Carries a motor and rotor on a folding drone, and swings 114° rearward to stow. Datum: rotor axis, top face z 0, x outward, y left.

- Hinge post 5.6 mm at (−74.7, −3.6), between floors at z −2.95 and −7.55. A sprung nose, 3.8 from its axis, 0.5 flat, flanks 48° and 37°, lies 153.5° anticlockwise from x when open, 267.5° folded. Over the folded arm the floors end on a slanting line from (−63, 2.2) to (−55.1, −7.2).
- Motor 8 x 16 at (−7.65, 0), top at z −1.5, 1 W of heat. It goes in from below with its pinion on, 3.76 across, which passes through the top face. Two 0.6 leads run to the hinge.
- Two bushes, 3 x 2.2 with 4 mm flanges, on the rotor axis; flanges against z 0 and −6.
- Lower cover at z −9.6, 1.4 screws at (−11.4, ±6.9), (−36, 0).
- Gear cover on top, radius 10.5, screw at (8.15, 0).
- Guard clip, radius 10.6, z −9.5 to −5, hooks at ±114°.

Loads: 0.4 N lift; 5 N push at the rotor. 300,000 a year.

An ABS channel, open below, lets the lead duct, motor socket, bush tower and screw bosses all draw one way. The beam is 11.5 mm wide with 0.9 mm walls and ends in a round pod of 10.6 mm radius.

At the hinge the floors leave 4.6 mm, so the root is only 4.5 mm high. There I thicken the side webs to 2.5 mm, because the 5 N push bends this shallow part most. A slanting step leads up to the full beam. The knuckle has a 5.8 mm bore, two notches for the nose and a slot beside the bore for the leads.

The motor is gripped by a ring 0.08 mm tight and 2.4 mm long under its shoulder; below that the socket only guides. One stepped pin forms both bush seats, which keeps them in line. Six vents let the rotor's wash in, and an opening in the socket brings it to the motor. Notches in the pod take the guard's hooks.

The part in build123d (millimetres):

```python
"""Front right arm."""

from functools import cache
from math import acos, atan2, cos, degrees, hypot, radians, sin, tan
from build123d import *

ADD, CUT, KEEP = Mode.ADD, Mode.SUBTRACT, Mode.INTERSECT
SIDES = (1, -1)
WALL = 0.9
DRAFT = 0.6
SKIN_DRAFT = 1.0
SLIP = 0.1
REST = 0.05
SMALL_SCREW = dict(d=1.4, head=2.7, high=1.16, pilot=1.1, clear=1.6, boss=3.2)  # cross-head tapping screw ST1.4
PILOT_DEPTH = 4.6
TOWER_D = 5.6
FRONT_Z, REAR_Z = 43.0, 21.0  # top faces of the arms
ROOT_TOP, ROOT_LOW, ARM_LOW = -3.0, -7.5, -9.6  # from an arm's top face
ARM_LENGTH, HINGE_OFFSET, ARM_HALF = 74.7, 3.6, 5.75
KNUCKLE_R, ROOT_FLARE, ROOT_HEEL = 4.6, 6.5, 2.0
HINGE_PLAY = 0.2
WIRE_EXIT_Y = -2.3
WIRE_EXIT_Z = ROOT_LOW + 1.4
DETENT_DEPTH, DETENT_FLAT, DETENT_PRELOAD, DETENT_SLOPES = 0.8, 0.5, (0.4, 0.2), (48, 37)  # the flanks that hold an arm open and folded
RAMP, KEEL_X = 1.2, (-54.0, -51.0)
ROOT_WEB, ROOT_WEB_X = 2.5, (-58.0, -53.0)  # the shallow root has thick webs, which run out between these
ARM_VENT_X, ARM_VENT_PITCH, ARM_VENT_Y, ARM_VENT = -14.1, 5.1, 2.25, (2.7, 2.0)
POD_R, EAR_AT, EAR_D, EAR_TOP = 10.6, (-11.4, 6.9), 3.7, -6.4
CUP_SCREW_X, COVER_SCREW_X, GRIP_X, GRIP_GAP = -36.0, 8.15, -47.0, 1.0
FRONT = dict(hinge=(20.0, 22.5), angle=63.5, fold=114, z=FRONT_Z, step=(-54.5, -59.3), finger_root=21.0)
REAR = dict(hinge=(-46.5, 22.5), angle=121, fold=-119, z=REAR_Z, step=(-55.3, -57.5), finger_root=16.4)
MODULE = 0.3
PINION_TEETH = 10
GEAR_TEETH = 41
MOTOR_X = -MODULE * (PINION_TEETH + GEAR_TEETH) / 2
MOTOR_D = 8.0
MOTOR_TOP = -1.5
MOTOR_SEAT = 2.4
MOTOR_TIGHT = 0.08
PINION_TIP_R = 1.88
BUSH_D = 3.0
BUSH_LENGTH = 2.2
BUSH_TOWER_LOW = -6.0
BUSH_SEAT_D = (BUSH_D - 0.04, BUSH_D - 0.03)  # upper and lower: one stepped pin forms both, in line
AIR_INLET = 5.6
GUARD_LOW = ARM_LOW + SLIP
CLIP_HIGH = 4.5
CLIP_TOP = GUARD_LOW + CLIP_HIGH
HOOK_AT = 114
HOOK_NOTCH = 16


def polar(r, angle, about=(0, 0)):
    return about[0] + r * cos(radians(angle)), about[1] + r * sin(radians(angle))


def turn(point, angle, about=(0, 0)):
    """A point given in a frame that stands at `about`, turned by `angle`."""
    return polar(hypot(*point), angle + degrees(atan2(point[1], point[0])), about)


def both(half):
    """An outline from its left half."""
    return [*half, *[(x, -y) for x, y in half[::-1]]]


def flip(points, side):
    return [(x, side * y) for x, y in points]


def box(x0, x1, y0, y1):
    return [(x0, y0), (x1, y0), (x1, y1), (x0, y1)]


def sketch(points, arcs=()):
    """A face in XY through the points; those whose number is in `arcs` are the middles of arcs."""
    n, edges = len(points), []
    for k in (k for k in range(n) if k not in arcs):
        if (k + 1) % n in arcs:
            edges.append(Edge.make_three_point_arc(points[k], points[(k + 1) % n], points[(k + 2) % n]))
        else:
            edges.append(Edge.make_line(points[k], points[(k + 1) % n]))
    face = Face(Wire(edges))
    return face if face.normal_at().Z > 0 else -face


def prism(shape, z0, z1, mode=ADD, draft=None):
    """Extrudes an outline from z0 to z1. It narrows toward z1: by the usual draft if it is over 3 high."""
    face = (sketch(shape) if isinstance(shape, list) else shape).moved(Location((0, 0, z0)))
    draft = (DRAFT if abs(z1 - z0) > 3 else 0) if draft is None else draft
    solid = Solid.extrude(face, (0, 0, z1 - z0))
    if draft:
        solid = solid.draft([f for f in solid.faces() if abs(f.normal_at().Z) < 0.5], Plane((0, 0, z0), z_dir=(0, 0, z1 - z0)), draft)
    add(solid, mode=mode)


def boss(at, d, z0, z1, mode=ADD, draft=None):
    """A round boss or hole, d across at z0, drafted like a prism."""
    draft = (DRAFT if abs(z1 - z0) > 3 else 0) if draft is None else draft
    end = d - 2 * abs(z1 - z0) * tan(radians(draft))
    with Locations((*at, (z0 + z1) / 2)):
        if draft:
            Cone(*((d / 2, end / 2) if z1 > z0 else (end / 2, d / 2)), abs(z1 - z0), mode=mode)
        else:
            Cylinder(d / 2, abs(z1 - z0), mode=mode)


def across(profile, y0, y1, mode=ADD, arcs=()):
    """Extrudes a side view (x, z) from y0 to y1."""
    extrude(Plane.XZ.offset(-y0) * sketch(profile, arcs), y1 - y0, dir=(0, 1, 0), mode=mode)


def turned(profile, mode=ADD):
    """Revolves a half section (r, z) about z."""
    revolve(Plane.XZ * sketch(profile), Axis.Z, mode=mode)


def lead_in(at, d, z, way, size=0.3):
    """The chamfer at a hole's mouth; `way` is the direction in z into the hole."""
    boss(at, d + 2 * size, z, z + way * 1.3 * size, CUT, 45)


def pilot(at, screw, z, way, depth=PILOT_DEPTH, draft=0):
    boss(at, screw["pilot"], z, z + way * depth, CUT, draft)
    lead_in(at, screw["pilot"], z, way, 0.2)


def fold_way(arm):
    """1 if the left arm folds anticlockwise."""
    return 1 if arm["fold"] > 0 else -1


DETENT_TIP = KNUCKLE_R - DETENT_DEPTH  # from the hinge's axis to the detent's nose, at rest


def detent_nose(base):
    """The nose's outline as (along, inward), from the flank that holds the arm open to the one that holds it folded."""
    opened, folded = (DETENT_FLAT / 2 + (base - DETENT_TIP) / tan(radians(slope)) for slope in DETENT_SLOPES)
    return [(opened, base), (DETENT_FLAT / 2, DETENT_TIP), (-DETENT_FLAT / 2, DETENT_TIP), (-folded, base)]


HINGE = (-ARM_LENGTH, HINGE_OFFSET)
GUTTER = ARM_HALF - WALL  # half the width of the wire channel


def tangent(point, way):
    """Where a line from `point` touches the knuckle."""
    dx, dy = point[0] - HINGE[0], point[1] - HINGE[1]
    return degrees(atan2(dy, dx) + way * acos(KNUCKLE_R / hypot(dx, dy))) % 360


def gutter_side():
    """The wire channel's left wall, from the root outward."""
    return [(HINGE[0] + ROOT_FLARE - 2, ARM_HALF - ROOT_WEB), (ROOT_WEB_X[0], ARM_HALF - ROOT_WEB), (ROOT_WEB_X[1], GUTTER), (0, GUTTER)]


def cup_screws():
    return [EAR_AT, (EAR_AT[0], -EAR_AT[1]), (CUP_SCREW_X, 0)]


def detent_notch(arm, folded):
    """A notch in the knuckle. The flank that the nose must climb lies DETENT_PRELOAD in its way, so that the finger takes up the hinge's play and presses the arm on its stop."""
    nose, way = detent_nose(KNUCKLE_R + 1.5), 1 if folded else -1
    tight = DETENT_PRELOAD[folded] / tan(radians(DETENT_SLOPES[folded]))
    notch = [(along + way * (tight if along * way < 0 else 2 * tight), inward - REST / 2) for along, inward in nose]
    return [turn((-along, -inward), -fold_way(arm) * (arm["angle"] + folded * arm["fold"]) + 90 * (1 - fold_way(arm)), HINGE) for along, inward in notch]


def wire_exit():
    return box(HINGE[0] - 3, HINGE[0] + ROOT_FLARE, WIRE_EXIT_Y - GRIP_GAP / 2, WIRE_EXIT_Y + GRIP_GAP / 2)


def hook_notch(side):
    return flip([polar(r, a) for r, a in ((POD_R - 1.5, HOOK_AT), (POD_R + 0.6, HOOK_AT), (POD_R + 0.6, HOOK_AT + HOOK_NOTCH), (POD_R - 1.5, HOOK_AT + HOOK_NOTCH))], side)


@cache
def arm_of(front):
    """The arm whose hinge lies on its left."""
    arm = FRONT if front else REAR
    flare, heel = (HINGE[0] + ROOT_FLARE, ARM_HALF), (HINGE[0] + ROOT_HEEL, -ARM_HALF)
    rim = [polar(KNUCKLE_R, a, HINGE) for a in (tangent(flare, 1), 150, tangent(heel, -1))]
    step = lambda dx, x: [(arm["step"][0] + dx + lean, ARM_HALF + 1), (x, ARM_HALF + 1), (x, -ARM_HALF - 1), (arm["step"][1] + dx - lean, -ARM_HALF - 1)]
    lean = (arm["step"][0] - arm["step"][1]) / (2 * ARM_HALF)
    with BuildPart() as part:
        prism(sketch([(0, ARM_HALF), flare, *rim, heel, (0, -ARM_HALF)], arcs=[3]), ARM_LOW, ROOT_TOP)
        with BuildPart() as beam:  # the beam stands higher than the root, from a slanting step on
            prism(box(HINGE[0], 0, -ARM_HALF, ARM_HALF), ARM_LOW, 0)
            chamfer(beam.edges().filter_by(Axis.X).group_by(Axis.Z)[-1], 0.35)
            loft([sketch(step(dx, 1)).moved(Location((0, 0, z))) for dx, z in ((-RAMP / 2, ROOT_TOP), (RAMP / 2, 0))], ruled=True, mode=KEEP)
        boss((0, 0), 2 * POD_R, ARM_LOW, 0)
        across([(HINGE[0] - 6, ARM_LOW), (KEEL_X[1], ARM_LOW), (KEEL_X[0], ROOT_LOW), (HINGE[0] - 6, ROOT_LOW)], -10, 10, CUT)
        for at in cup_screws()[:2]:
            boss(at, EAR_D, ARM_LOW, EAR_TOP, draft=SKIN_DRAFT)
        with BuildPart(mode=CUT):  # wire channel and pod, less motor socket, bush tower and screw boss
            prism(both(gutter_side()), ARM_LOW, -WALL)
            prism(step(RAMP / 2 + WALL, HINGE[0]), 0, ROOT_TOP - WALL, CUT, 0)
            boss(HINGE, 2 * KNUCKLE_R + 0.2, 0, ARM_LOW, CUT)
            boss((0, 0), 2 * (POD_R - WALL), ARM_LOW, -WALL)
            boss((MOTOR_X, 0), MOTOR_D + 2.3, -WALL, ARM_LOW + 0.1, CUT)
            boss((0, 0), BUSH_D + 2.6, -WALL, BUSH_TOWER_LOW, CUT)
            boss((CUP_SCREW_X, 0), SMALL_SCREW["boss"] + 0.2, -WALL, ARM_LOW, CUT)
            for side in SIDES:  # two ribs grip the motor leads before the hinge
                prism(flip(box(GRIP_X - 0.5, GRIP_X + 0.5, GRIP_GAP / 2, ARM_HALF), side), -WALL, -WALL - 3, CUT)
        boss(HINGE, TOWER_D + HINGE_PLAY, ROOT_LOW, ROOT_TOP, CUT)
        lead_in(HINGE, TOWER_D + HINGE_PLAY, ROOT_LOW, 1, 0.2)
        prism(wire_exit(), ROOT_LOW, WIRE_EXIT_Z + 0.4, CUT)  # the leads are pressed into this slot
        for folded in (False, True):
            prism(detent_notch(arm, folded), ROOT_TOP, ROOT_LOW, CUT)
        for side in SIDES:  # for the guard's hooks
            prism(hook_notch(side), ARM_LOW, CLIP_TOP + 0.2, CUT)
        prism(box(MOTOR_X - MOTOR_D, MOTOR_X, -AIR_INLET / 2, AIR_INLET / 2), ARM_LOW, MOTOR_TOP - MOTOR_SEAT, CUT)  # air from the vents meets the motor's can here
        boss((MOTOR_X, 0), MOTOR_D - MOTOR_TIGHT, MOTOR_TOP - MOTOR_SEAT, MOTOR_TOP, CUT)  # a gripping ring under the shoulder, above a drafted guide
        boss((MOTOR_X, 0), MOTOR_D + SLIP, ARM_LOW, MOTOR_TOP - MOTOR_SEAT, CUT)
        lead_in((MOTOR_X, 0), MOTOR_D, ARM_LOW + 0.1, 1)
        boss((MOTOR_X, 0), 2 * PINION_TIP_R + 0.6, MOTOR_TOP, 0, CUT)
        upper, lower = (d / 2 for d in BUSH_SEAT_D)
        turned([(0, 0), (upper, 0), (upper, -BUSH_LENGTH), (lower, BUSH_TOWER_LOW + BUSH_LENGTH), (lower, BUSH_TOWER_LOW), (0, BUSH_TOWER_LOW)], CUT)
        for d, mouth, inward in zip(BUSH_SEAT_D, (0, BUSH_TOWER_LOW), (-1, 1)):
            lead_in((0, 0), d, mouth, inward, 0.2)
        boss((COVER_SCREW_X, 0), SMALL_SCREW["clear"], -WALL, 0, CUT)
        for at in cup_screws():
            pilot(at, SMALL_SCREW, ARM_LOW, 1, PILOT_DEPTH - 0.8 if at[1] == 0 else EAR_TOP - ARM_LOW, DRAFT)
        with BuildSketch():
            with Locations((ARM_VENT_X - ARM_VENT_PITCH, 0)):
                with GridLocations(ARM_VENT_PITCH, 2 * ARM_VENT_Y, 3, 2):
                    SlotOverall(*ARM_VENT)
        extrude(amount=-WALL, mode=CUT)
    return part.part


@cache
def make_front_right_arm():
    return mirror(arm_of(True), Plane.XZ)


result = make_front_right_arm()
```
